- This part anchors the rear end of an air-driven finger actuator to the cloth on the back of a glove.
- Datum: rear face of the actuator's first block, on the cloth; y toward the fingertip, z up.
- First block: foot 9.4 wide and 13 long, centred at y = 8. Barbs stand out 0.8 on each side, up to z = 1.4. The block's underside is at z = 3.2.
- Second block: foot 9.4 wide (11 over its barbs) and 7 long, centred at y = 27.5, reaching down to the cloth. It also holds the next strip, which lies on this one from z = 1 up.
- Motion: the gap between the blocks, y = 16 to 24, must grow by up to 8 mm with about 1 N at most.
- Room: the next finger's strip leaves 18.5 mm of width.
- The cloth is sewn by machine. Sweat and wiping.
- 100,000 a year.

One end must hold a block firmly and the middle must stretch almost freely. A TPU moulding does both if the shape changes along it.

The web is 1 mm thick, thin enough to sew through, and 18 wide to clear the next strip. Round the first foot stands a pad up to 3.2 mm. Its window is 9.4 wide, over an 11.2 room for the barbs, so a 1.8 mm lip holds them down. The web runs 4 mm on behind the pad for stitches.

A plain web would be too stiff in the gap. There I leave only a flat ring with 0.8 mm bars round a 1.2 mm slot, tied to the web at its middle. It opens by bending; I expect about 0.4 N at 7 mm, which leaves room for the last millimetre; to be tested.

Beyond it, an eye of 11.2 x 7.1 lets the second foot and its barbs pass, so that foot pins both strips.

The part in OpenSCAD (millimetres):

```openscad
// Root strip.

$fn = 96;
eps = 0.01;

FOLDED_L = 8;
BLOCK_L = 7;
// a block's foot, with a barb on each side
TENON_W = 9.4;
CATCH = 0.8;
CATCH_H = 1.4;
TIP_L = 13;
ROOT_L = 16;
PITCH = FOLDED_L + BLOCK_L;
STRIP_T = 1;  // TPU of 95 Shore A. One bar tack crosses the flange on each side of a pad, so the cloth is free to stretch from tack to tack
LINK_BAR = 0.8;
LINK_SLOT = 1.2;
LINK_TIE = 2.5;
PAD_W = 14;
PAD_H = 3.2;
PAD_RIM = 1.5;
LAP = BLOCK_L / 2 + PAD_RIM;
ROOT_STRIP_W = 18;
ROOT_FLANGE = 4;

function crease(section) = ROOT_L + PITCH * (section - 1) + FOLDED_L / 2;
function block_y(k) = crease(k) + PITCH / 2;

start = -ROOT_FLANGE;
end = block_y(1) + LAP;
pad_y = ROOT_L / 2;
eye = block_y(1);
link_y = eye - BLOCK_L / 2 - FOLDED_L / 2;  // the middle of the link, under the section of bellows
ring_l = LINK_SLOT + 2 * LINK_BAR;

module slot(length, width) {
    hull()
        for (x = [-1, 1])
            translate([x * (length - width) / 2, 0])
                circle(d = width);
}

module box_on_floor(width, length, height) {
    translate([-width / 2, -length / 2, -eps])
        cube([width, length, height + eps]);
}

// A window for each foot, and under it a wider room for its barbs
module strip_sockets() {
    translate([0, pad_y, 0]) {
        box_on_floor(TENON_W + 2 * CATCH + 0.2, TIP_L + 0.1, CATCH_H);
        box_on_floor(TENON_W, TIP_L + 0.1, PAD_H + eps);
    }
    translate([0, eye, 0])
        box_on_floor(TENON_W + 2 * CATCH + 0.2, BLOCK_L + 0.1, STRIP_T + eps);
}

module strip_profile() {
    difference() {
        union() {
            difference() {
                translate([0, (start + end) / 2])
                    offset(r = 2)
                        square([ROOT_STRIP_W - 4, end - start - 4], center = true);
                translate([0, link_y])
                    square([ROOT_STRIP_W + 2 * eps, FOLDED_L - 2 * PAD_RIM], center = true);
            }
            translate([0, link_y])
                slot(ROOT_STRIP_W, ring_l);
            translate([-LINK_TIE / 2, start])
                square([LINK_TIE, end - start]);
        }
        translate([0, link_y])
            slot(ROOT_STRIP_W - 2 * LINK_BAR, LINK_SLOT);
    }
}

module pad(length, radius = 1.2, taper = 5) {
    height = PAD_H - STRIP_T;
    hull()
        for (x = [-1, 1], y = [-1, 1])
            translate([x * (PAD_W / 2 - radius), y * (length / 2 + PAD_RIM - radius), 0])
                cylinder(h = height, r1 = radius, r2 = radius - height * tan(taper));
}

// The mount under a bellows. Its links space the pads, and stretch with the cloth as the wearer's finger bends.
difference() {
    union() {
        linear_extrude(STRIP_T)
            strip_profile();
        translate([0, pad_y, STRIP_T])
            pad(TIP_L);
    }
    strip_sockets();
}
```
